Rain must stay out of a drone's payload bay. The bay has two lengthwise doors, and this piece seals the long lower edge of one of them; 20 a year.

The door closes onto a level sill with a 1 mm gap. Measured from the centre line, the fuselage's outer skin at the sill is 168.8 mm out at y 270, 178.9 at y 130, 182.7 at y 0 and 174.1 at y -250, in a smooth curve. The opening runs from y -252 to 270. The sill's ledge reaches 12 mm inward from the outer skin.

Two hinges interrupt it, centred at y 194 and -51. Their pins lie 3 mm outside the skin; the leaves are 30 mm wide and reach 11 mm inward from the pin. Behind them sill and door are solid to 20 mm from the pin, over a length of 36 mm centred on each hinge. The door is closed by hand with a light latch, so the seal mustn't fight it.

A flat, soft band that can follow a curve and dodge two hinges suits laser-cut foam sheet. I choose EPDM, which stands weather, is glued on and needs no groove in the sill.

At 1.5 mm thick it is squeezed by a third in the 1 mm gap. That closes the seam without much load on the latch.

The band runs from 4 to 11 mm inside the outer skin, so its 7 mm width stays on the 12 mm ledge. A straight run would meet the hinge leaves. There I cut a 32 mm wide notch that reaches 12 mm in from the pin, 1 mm past the leaf. A 44 mm long patch carries the band round behind it, as far as 19 mm in from the pin and still 7 mm wide. Its ends overhang the solid part of the sill by 4 mm each, so at the notch's inner corners the squeezed width falls to about 3 mm. The line stays unbroken but has little to spare there: centre the notches on the hinges when gluing. Band and patch are one piece, so there is no butt joint beside a hinge for water to find.

CAD program (CadQuery, mm):

```python
"""Door seal. Foam on the sill under a door; it passes behind the hinges"""

import math
import cadquery as cq

NOSE_Y = 738
NOSE_Z = 233
THRUST_Z = 276
HULL = [(NOSE_Y, 0, NOSE_Z, NOSE_Z, NOSE_Z, 2, 2), (712, 44, 205, 274, 234, 2.1, 2.1), (665, 78, 185, 306, 235, 2.3, 2.3),
        (600, 107, 170, 333, 235, 2.5, 2.5), (450, 147, 157, 361, 234, 2.7, 2.5), (270, 170, 151, 374, 233, 2.8, 2.5),
        (130, 180, 150, 378, 231, 2.9, 2.5), (0, 184, 152, 376, 230, 2.9, 2.5), (-250, 176, 161, 363, 230, 2.8, 2.5),
        (-400, 162, 172, 354, 233, 2.6, 2.5), (-550, 137, 187, 344, 242, 2.4, 2.4), (-700, 102, 208, 332, 256, 2.1, 2.3),
        (-850, 66, 229, 318, 269, 2, 2.1), (-962, 39, 243, 308, 275, 2, 2), (-1030, 26, 250, 302, THRUST_Z, 2, 2)]
SILL_Z = 268
NOSE_CUT = 270
AFT_CUT = -252
DOOR_HINGES = (194, -51)
DOOR_HINGE_WIDTH = 30
DOOR_LEAF_REACH = 11
SEAL_T = 1.5
SEAL_BAND = (3, 10)


def between(rows, at, scale=lambda v: v):
    """The row at that first value, on a smooth curve through the rows that never overshoots them."""
    keys = [scale(r[0]) for r in rows]
    k = min(max(sum(key <= scale(at) for key in keys) - 1, 0), len(rows) - 2)
    step = keys[k + 1] - keys[k]
    t, out = (scale(at) - keys[k]) / step, []
    for column in list(zip(*rows))[1:]:
        rates = [(b - a) / (q - p) for a, b, p, q in zip(column, column[1:], keys, keys[1:])]
        slopes = [rates[0], *(2 * p * q / (p + q) if p * q > 0 else 0 for p, q in zip(rates, rates[1:])), rates[-1]]
        out.append((1 + 2 * t) * (1 - t) ** 2 * column[k] + t * t * (3 - 2 * t) * column[k + 1] + step * t * (1 - t) * ((1 - t) * slopes[k] - t * slopes[k + 1]))
    return out


def steps(a, b, count):
    return [a + (b - a) * k / count for k in range(count + 1)]


def arc_face(*runs):
    """A flat outline: each run of points is joined by arcs, and one run to the next by a line."""
    outline = cq.Workplane("XY").moveTo(*runs[0][0])
    for i, run in enumerate(runs):
        if i:
            outline = outline.lineTo(*run[0])
        for k in range(0, len(run) - 2, 2):
            outline = outline.threePointArc(run[k + 1], run[k + 2])
    return outline.close()


def hull_side(y, z):
    """Half the fuselage's width at that height."""
    half, low, high, mid, above, below = between(HULL, y, lambda u: math.sqrt(NOSE_Y - u))
    rise, full = ((z - mid) / (high - mid), above) if z > mid else ((mid - z) / (mid - low), below)
    return half * max(1 - rise ** full, 0) ** (1 / full)


DOOR_AXIS = [cq.Vector(hull_side(y, SILL_Z) + 3, y, 0) for y in DOOR_HINGES]
DOOR_HINGE_AT = [cq.Plane(p, DOOR_AXIS[0] - DOOR_AXIS[1], (0, 0, 1)) for p in DOOR_AXIS]  # x along the pin, y inward


def sill_band(stations, inset):
    return [(hull_side(y, SILL_Z) - inset, y) for y in stations]


outer, inner = (sill_band(steps(AFT_CUT + 0.5, NOSE_CUT - 0.1, 10), inset + 1) for inset in SEAL_BAND)
result = arc_face(outer, inner[::-1]).extrude(SEAL_T)
for at in DOOR_HINGE_AT:
    result = result.union(
        cq.Workplane(at).center(0, DOOR_LEAF_REACH + 3).rect(DOOR_HINGE_WIDTH + 14, 10).extrude(SEAL_T)
    )
for at in DOOR_HINGE_AT:
    result = result.cut(
        cq.Workplane(at).rect(DOOR_HINGE_WIDTH + 2, 2 * DOOR_LEAF_REACH + 2).extrude(SEAL_T)
    )
```
